Above the four arm roots of a small quadcopter lies a plate that closes the clamp and carries the video transmitter behind it. From the centre of the control boards, tail toward +y, eight M3 bolts rise on 30.5 and 20 mm squares into press nuts with 5.56 mm flanges and shanks 1.5 mm long, which need 4.2 mm seats. At full thrust each arm brings 2.8 N·m of bending along its diagonal. M3 screws from below hold 5 mm posts at (±9.5, 33) and (±9.5, 77.5). The transmitter takes M3 screws on a 20 mm square centred at y = 56, and a 6.9 mm assembly pin passes through the origin. Antennas sit close by and must not be shaded. Keep it light and cheap; 3,000 are needed yearly.

Radio has to pass and nuts have to bite, so I choose phenolic laminate, 2 mm thick: enough for the 1.5 mm shanks. Routing gives the whole outline without a mould.

The clamp is a 33 × 30 mm centre with four ears over the arms. Their free roots have 4 mm radii, and the edge between the front ears runs unbroken, because the front arms' bending meets there. This is still the tightest spot. I estimate 50 MPa, my limit, at 23 N a motor against the 20 N required, to be tested. The ears end in flats 18.8 mm from the centre line, which still carry the whole nut flange.

The tail deck is 26.4 mm wide. It swells round the transmitter's 3.8 mm holes, leaving 2.9 mm of wall where a straight edge would leave 1.3 mm. An X window between those holes saves mass. At the tail, an 11.6 mm notch separates two rounded ends round the last posts.

The part in build123d (millimetres):

```python
"""Middle plate. Upper clamp and tail deck; it carries the press nuts."""

from math import cos, hypot, radians, sin, tan
from build123d import *

PLATE_T = 2  # sheet thickness
CORNER_R = 0.8
M3_CLEAR = 3.2
NUT_SEAT = 4.2
STACK_OUTER, STACK_INNER = 30.5, 20  # standard board squares, shared by the arm bolts; for 20 mm boards the long and short bolts change places
CENTRE_HOLE = 7
REAR_POST = (9.5, 33)
TAIL_POST = (9.5, 77.5)
DIAGONAL = 45  # all four roots lie on the diagonals of the board patterns
BOLT_RADIUS = hypot(STACK_OUTER, STACK_OUTER) / 2
CLAMP_W, CLAMP_L, EAR_R = 33, 30, 5.7
CLAMP_CORNER_R = 4  # a wide root, where an arm's moment passes from its ear into the plate
EAR_FLAT, EAR_CORNER_R = 18.8, 3  # the ears end in flats, just outside the nut flanges
SHOULDER_R = 20
TAIL_HALF = 13.2
DECK_Y, DECK_HOLE, DECK_BOSS_R, DECK_BLEND_R = 56, 3.8, 4.8, 2.5  # a second 20 mm square, for the video transmitter
DECK_NOTCH_Y, DECK_NOTCH_R = 75, 2
TAIL_Y = 82
DECK_CROSS = (45.7, DECK_Y, 66.3, 28, 4.2, 4.2)
DECK_BARS = (0.9, 1.3, 1.8, CORNER_R)


def pairs(*points):
    """Each point, and its image on the other side of the frame."""
    return [(side * x, y) for x, y in points for side in (1, -1)]


def square(size, y=0):
    return pairs((size / 2, y - size / 2), (size / 2, y + size / 2))


def with_left_side(corners):
    return corners + [(-x, y, r) for x, y, r in reversed(corners) if x]


def rounded(corners):
    """A sketch through corners (x, y, radius), counter-clockwise."""
    with BuildSketch() as sketch:
        Polygon(*[(x, y) for x, y, _ in corners], align=None)
        for x, y, radius in corners:
            if radius:
                fillet(sketch.vertices().sort_by_distance((x, y, 0))[0], radius)
    return sketch.sketch


def x_window(front, crossing, rear, angle, front_half, rear_half, bar, point_r, base_r, side_r):
    """Four three-cornered openings that leave two crossed bars."""
    slope, taper = tan(radians(angle)), (rear_half - front_half) / (rear - front)
    along, across = bar / 2 / sin(radians(angle)), bar / 2 / cos(radians(angle))
    room = front_half + taper * (crossing - front) - across
    ahead, behind = room / (slope + taper), room / (slope - taper)
    side = [(across, crossing, side_r), (across + slope * ahead, crossing - ahead, side_r), (across + slope * behind, crossing + behind, side_r)]
    with BuildSketch() as sketch:
        add(rounded(side))
        mirror(about=Plane.YZ)
        add(rounded(with_left_side([(slope * (crossing - along - front), front, base_r), (0, crossing - along, point_r)])))
        add(rounded(with_left_side([(0, crossing + along, point_r), (slope * (rear - crossing - along), rear, base_r)])))
    return sketch.sketch


def clamp_outline(deck, half, way):
    """The four-eared clamp over the arm roots, blended into a deck of that half width on the side way of y."""
    with BuildSketch() as sketch:
        Rectangle(CLAMP_W, CLAMP_L)
        for angle in (DIAGONAL, -DIAGONAL):
            SlotCenterToCenter(2 * BOLT_RADIUS, 2 * EAR_R, rotation=angle)
        fillet([v for v in sketch.vertices() if abs(v.X) < CLAMP_W / 2 + 0.01 and abs(v.Y) < CLAMP_L / 2 + 0.01], CLAMP_CORNER_R)
        add(deck)
        for side in (1, -1):
            fillet(sketch.vertices().sort_by_distance((side * half, way * (STACK_OUTER / 2 + EAR_R), 0))[0], SHOULDER_R)
    return sketch.sketch


post_x, post_y = TAIL_POST
ear = TAIL_HALF - post_x
tail = rounded(with_left_side([(TAIL_HALF, 0, 0), (TAIL_HALF, post_y, 0), (post_x - ear, post_y, 0), (post_x - ear, DECK_NOTCH_Y, DECK_NOTCH_R)]))
with BuildPart() as plate:
    with BuildSketch() as outline:
        add(clamp_outline(tail, TAIL_HALF, 1))  # its edge runs unbroken between the front ears, where the front arms' moments meet
        Rectangle(2 * EAR_FLAT, 2 * TAIL_Y, mode=Mode.INTERSECT)
        fillet([v for v in outline.vertices() if abs(abs(v.X) - EAR_FLAT) < 0.01], EAR_CORNER_R)
        with Locations(*pairs(TAIL_POST)):
            Circle(ear)
        with Locations(*square(STACK_INNER, DECK_Y)):
            Circle(DECK_BOSS_R)
        fillet([v for v in outline.vertices() if abs(abs(v.X) - TAIL_HALF) < 0.01 and abs(v.Y - DECK_Y) < STACK_INNER / 2 + DECK_BOSS_R], DECK_BLEND_R)
    extrude(outline.sketch, PLATE_T)
    extrude(x_window(*DECK_CROSS, *DECK_BARS), PLATE_T, mode=Mode.SUBTRACT)
    Hole(CENTRE_HOLE / 2)
    with Locations(*pairs(REAR_POST, TAIL_POST)):
        Hole(M3_CLEAR / 2)
    with Locations(*square(STACK_INNER, DECK_Y)):
        Hole(DECK_HOLE / 2)
    with Locations(*square(STACK_OUTER), *square(STACK_INNER)):
        Hole(NUT_SEAT / 2)

result = plate.part
```
